Coloured lamps on a robot's circuit board shine up through three brick-pin holes in a row, 8 mm apart, and each hole should glow evenly in its own colour. The holes, 6.2 mm wide at their lower ends, run through a boss with round ends, 7.9 × 23.9 mm, that stops 2.6 mm above the board, with a lamp under each hole. Brick pins 8 mm long come 0.2 mm through the 7.8 mm holes, and a child pushing one in must not reach the lamp. The part is fixed to the boss, not to the board, since the two are taken apart for service; 100,000 a year, for indoor use.

Milky polycarbonate scatters a lamp's point of light and is tough enough to meet a pin. The part is a moulded cap, glued over the end of the boss by a rim 1.2 mm high with 0.05 mm of room a side. It ends 0.3 mm above the board, so it lifts away with the boss.

Below, three chambers of 7.3 × 6.8 mm each surround one lamp. Their ceilings lie 1.2 mm above the board, so the lamps may be 1 mm high at most. The walls between them are 1.2 mm thick and keep most of each colour to its own hole.

The roof is 1.4 mm thick. Under each hole it has a recess 6.2 mm wide and 0.4 mm deep, twice what a pin needs, so the pin seats on its own collar and doesn't push the cap off its glue. That leaves 1.0 mm of milky plastic to spread the light.

CAD program (build123d, mm):

```python
"""Light guide. Heights count from the floor under the robot, which puts the board's top at 45.1; the middle hole's axis is at x = y = 0."""

import math
from build123d import *

DRAFT = 0.6
SLOPE = math.tan(math.radians(DRAFT))
WALL = 2
GAP = 0.1  # between mouldings that lie side by side
TOP = 55.5
CEILING = TOP - WALL
PITCH = 8
PIN_LONG = 7.8
PIN_SINK_D = 6.2
PIN_BOSS = 7.8
PIN_RELIEF = 0.4  # behind the lit holes, for a pin's tip
BOARD_T = 1.6
MAIN_Z = 43.5
MAIN_TOP = MAIN_Z + BOARD_T


def oblong(x0, x1, y0, y1, r=0.0):
    with BuildSketch() as outline:
        with Locations(((x0 + x1) / 2, (y0 + y1) / 2)):
            RectangleRounded(abs(x1 - x0), abs(y1 - y0), r) if r else Rectangle(abs(x1 - x0), abs(y1 - y0))
    return outline.sketch


def patch(x, y, w, h, r=0.0):
    return oblong(x - w / 2, x + w / 2, y - h / 2, y + h / 2, r)


def stadium(x, y, w, h):
    with BuildSketch() as outline:
        with Locations((x, y)):
            SlotOverall(max(w, h), min(w, h), rotation=90 * (h > w))
    return outline.sketch


def polygon(*corners):
    with BuildSketch() as outline:
        with BuildLine():
            Polyline(*corners, close=True)
        make_face()
    face = outline.sketch.face()
    return face if face.normal_at().Z > 0 else -face


def prism(outline, start, end, plane=Plane.XY, draft=0.0, mode=Mode.ADD):
    """Extrudes an outline between two heights over a plane; with draft it narrows from start to end."""
    with BuildPart() as plain:
        extrude(outline, amount=abs(end - start), dir=(0, 0, 1), taper=draft)
    add(plane.offset(start) * (plain.part if end > start else plain.part.mirror(Plane.XY)), mode=mode)


def turned(profile, places=((0, 0),), plane=Plane.XY, mode=Mode.ADD):
    """Revolves a profile of (radius, height) about the plane's normal, at each place."""
    with BuildPart() as plain:
        revolve(Plane.XZ * polygon(*profile), Axis.Z)
    add([plane * Pos(*place) * plain.part for place in places], mode=mode)


def hole(d, start, end, places=((0, 0),), plane=Plane.XY, lead=0.0):
    """Plain holes, with a lead-in at start."""
    mouth = [(d / 2 + lead, start), (d / 2, start + math.copysign(lead, end - start))] if lead else [(d / 2, start)]
    turned([(0, start), *mouth, (d / 2, end), (0, end)], places, plane, Mode.SUBTRACT)


roof, foot = TOP - PIN_LONG, MAIN_TOP + 0.3
boss = PIN_BOSS + 0.2 - 2 * SLOPE * (CEILING - roof)
with BuildPart() as guide:
    prism(stadium(0, 0, boss + 2.2, 2 * PITCH + boss + 2.2), foot, roof + 1.2)
    prism(stadium(0, 0, boss + GAP, 2 * PITCH + boss + GAP), roof, roof + 1.2, mode=Mode.SUBTRACT)  # glued over the boss
    for y in (-PITCH, 0, PITCH):
        prism(patch(0, y, boss - 0.6, PITCH - 1.2, 2.8), foot, roof - PIN_RELIEF - 1, mode=Mode.SUBTRACT)  # a chamber for each lamp
        hole(PIN_SINK_D, roof, roof - PIN_RELIEF, [(0, y)])

result = guide.part
```
